A bulkhead is needed inside a small indoor robot to carry the two snaps of a 9 V battery and pass on up to 0.5 A. Take the middle of its front face, where it meets the underside of the 1.6 mm top board, as datum: the board stands 13° off square to the top board, its foot toward the nose. Two 1.6 mm side boards, which lean out 30° and close in toward the nose by 12.9° each, flank it, their inner faces at 12.9 mm to each side there and spreading 27.7° from its centre line, measured on that face, and the snaps' 2 mm rivets sit 6.35 mm to each side and 10.3 mm down. Pressing the battery on pushes it forward with about 40 N, it must locate all three neighbours before they are fixed together, the floor lies 20 mm down, and 5,000 are wanted yearly.

Current has to pass from the snaps to the neighbouring boards, so this is a 1.6 mm FR4 circuit board as well as a wall. The outline is routed.

Its flanks follow the side boards, from 25.8 mm wide at the top to 44 mm at the bottom. At 17.3 mm deep it ends 3 mm above the floor.

Three tabs, each 4.8 mm wide, reach through the thickness of the neighbours and line them up. The cutter bites into each tab's root so that the shoulder seats. As the neighbours stand askew to this board, the shoulder bears on its front edge, and behind that a gap opens to 0.4 mm at the top board and 0.5 mm at the side boards.

When the battery is pressed on, each snap takes 20 N about 11.5 mm inside a side tab. Through a rivet hole the board is 15.2 mm deep, so it bends at 20 x 11.5 / (15.2 x 1.6² / 6) = 35 MPa, well within FR4. If the side tabs take it all, each shears at 20 / (4.6 x 1.6) = 2.7 MPa at its narrowed root.

The rivet holes are 2.1 mm. Four small plated holes near the flanks tie down the pads for the solder braces.

CAD program (CadQuery, mm):

```python
"""Battery board. Its origin is the brief's datum, with y running down the board and z to the rear, toward the battery.

The side boards are first placed in the top board's frame, where the nose lies toward -y and z points up.
"""

import math
import cadquery as cq

LEFT, RIGHT = 1, -1
HANDS = (LEFT, RIGHT)
BOARD = 1.6
REAR_HALF, REAR_Y = 23, -1.5
NOSE_HALF, NOSE_Y = 5.5, -78
VIA_HOLE = 0.5
LEAN = 30  # outward from the top board's normal
SEAM_Z = 0.4
SEAM_LEG = 2.4
BULKHEAD_Y, BULKHEAD_TILT = -45.6, 13  # from the top board's normal, so that the board is square to the battery
BULKHEAD_DEPTH = 17.3
TAB_WIDTH = 4.8
ROUTER = 1
SIDE_TAB_DOWN = 11.2
BRACES = {"rear": 5.5, "front": 16.4}
SNAP_DOWN = 11.1
RIVET_HOLE = 2.1
SNAP_PITCH = 12.7
X, Y, Z = cq.Vector(1, 0, 0), cq.Vector(0, 1, 0), cq.Vector(0, 0, 1)


def sin(degrees):
    return math.sin(math.radians(degrees))


def cos(degrees):
    return math.cos(math.radians(degrees))


def tan(degrees):
    return math.tan(math.radians(degrees))


TAPER = math.degrees(math.atan2(REAR_HALF - NOSE_HALF, REAR_Y - NOSE_Y))


def side_axes(hand):
    """Along the seam to the nose, down the side board, and out of its face."""
    along, across = cq.Vector(-hand * sin(TAPER), -cos(TAPER), 0), cq.Vector(hand * cos(TAPER), -sin(TAPER), 0)
    return along, across * sin(LEAN) - Z * cos(LEAN), across * cos(LEAN) + Z * sin(LEAN)


def on_side(hand, a, b, proud=0):
    """A point of a side board, proud of its inner face."""
    along, down, out = side_axes(hand)
    return cq.Vector(hand * REAR_HALF, REAR_Y, SEAM_Z) + along * a + down * b + out * proud


BULKHEAD_BACK = Y * cos(BULKHEAD_TILT) - Z * sin(BULKHEAD_TILT)
BULKHEAD_MIDDLE = cq.Vector(0, BULKHEAD_Y - BOARD / 2 * tan(BULKHEAD_TILT), 0)
BULKHEAD = cq.Plane(BULKHEAD_MIDDLE - Y * (BOARD / 2 / cos(BULKHEAD_TILT)), xDir=X, normal=BULKHEAD_BACK)
BULKHEAD_FACES = {"front": 0, "rear": BOARD}


def seam_at_bulkhead(b, behind=0, proud=0):
    """How far along the seam the battery board crosses a side board, behind its front face."""
    return (behind - (on_side(LEFT, 0, b, proud) - BULKHEAD.origin).dot(BULKHEAD_BACK)) / side_axes(LEFT)[0].dot(BULKHEAD_BACK)


def bulkhead_xy(b, behind=0, proud=0):
    """That crossing in the battery board's own sketch."""
    point = BULKHEAD.toLocalCoords(on_side(LEFT, seam_at_bulkhead(b, behind, proud), b, proud))
    return point.x, point.y


def bulkhead_flank():
    """The battery board's left edge: its upper end, the way down it and the way out of it."""
    top = cq.Vector(bulkhead_xy(0))
    down = (cq.Vector(bulkhead_xy(1)) - top).normalized()
    return top, down, cq.Vector(down.y, -down.x)


def brace_anchor(face):
    """The plated hole that ties a brace's pad to the battery board."""
    top, down, out = bulkhead_flank()
    along = (cq.Vector(bulkhead_xy(BRACES[face], BULKHEAD_FACES[face])) - top).dot(down)
    return top + down * along - out * (SEAM_LEG / 2)


SNAP_Y = SNAP_DOWN - BOARD / 2


def bulkhead_outline():
    """The corners of the outline and the centres of its reliefs.

    At the front face its flanks lie on the side boards' inner faces and its tabs end just within the outer ones; at the rear face both stand 0.5 further in.
    """
    top, down, out = bulkhead_flank()
    tab = cq.Vector(bulkhead_xy(SIDE_TAB_DOWN, BOARD / 2, BOARD / 2))
    root = top + down * (tab - top).dot(down)
    half = [
        cq.Vector(TAB_WIDTH / 2, -BOARD),
        cq.Vector(TAB_WIDTH / 2, 0),
        top - down * (top.y / down.y),
        root - down * (TAB_WIDTH / 2),
        root - down * (TAB_WIDTH / 2) + out * BOARD,
        root + down * (TAB_WIDTH / 2) + out * BOARD,
        root + down * (TAB_WIDTH / 2),
        top + down * ((BULKHEAD_DEPTH - top.y) / down.y),
    ]
    relief = TAB_WIDTH / 2 + 0.4 * ROUTER  # the router cuts into each tab's root, so that the shoulder seats
    reliefs = [cq.Vector(relief, 0), root - down * relief, root + down * relief]
    corners = [(p.x, p.y) for p in half] + [(-p.x, p.y) for p in half[::-1]]
    return corners, [(hand * p.x, p.y) for hand in HANDS for p in reliefs]


corners, reliefs = bulkhead_outline()

result = (
    cq.Workplane("XY")
    .polyline(corners)
    .close()
    .extrude(BOARD)
    .faces(">Z")
    .workplane(origin=(0, 0, BOARD))
    .pushPoints(reliefs)
    .hole(ROUTER)
    .pushPoints([(hand * SNAP_PITCH / 2, SNAP_Y) for hand in HANDS])
    .hole(RIVET_HOLE)
    .pushPoints([(hand * anchor.x, anchor.y) for anchor in map(brace_anchor, BRACES) for hand in HANDS])
    .hole(VIA_HOLE)
)
```
